The foot of a small hydraulic damper screws into the cylinder's lower end by an M27 × 1 thread. Its eye must stand square to the cylinder's valve block, so the foot can't simply be screwed home. We need something that fixes it at the right angle and can be released.

Measured from the foot's shoulder, the foot's thread begins at 0 and the cylinder's end face lies at 5 mm. That face is a ring from 27 to 30 mm across. The damper pushes with up to 6.4 kN and pulls with 2.2 kN, at every step. Light oil and drips are present. Make 1,500 a year.

A jam nut answers this: the foot is turned until its eye is square, at most half a turn back, and the ring is tightened against the cylinder.

It is 3 mm thick, which leaves 2 mm of the 5 mm gap for setting. If its thread alone took the full push, the shear would be 6,400 / (π × 27 × 3) = 25 MPa. The cylinder's end face has 134 mm², so it would see 48 MPa. Both are low for 7075-T6, which keeps the ring light.

The outside is 32 mm. Two flats, 30 mm apart, take a thin spanner and leave the whole contact face uncut. The ring is turned, threaded and parted off, then the flats are milled and it is anodised.

The part in CadQuery (millimetres):

```python
"""Lock ring. z = 0 is its lower face, 2 mm above the foot's shoulder once it is tight against the cylinder; z points to the cylinder."""

import cadquery as cq

END_THREAD = 27
LOCK_RING_D, LOCK_RING_FLATS, LOCK_RING_T = 32, 30, 3  # locks the foot with its eye square to the valve block


def flats(across, height):
    return cq.Workplane("XY").box(2 * across, across, height, centered=(True, True, False))


def make_ring(bore, outside, height):
    return cq.Workplane("XY").circle(outside / 2).circle(bore / 2).extrude(height)


ring = make_ring(END_THREAD, LOCK_RING_D, LOCK_RING_T).intersect(flats(LOCK_RING_FLATS, LOCK_RING_T))

result = ring
```
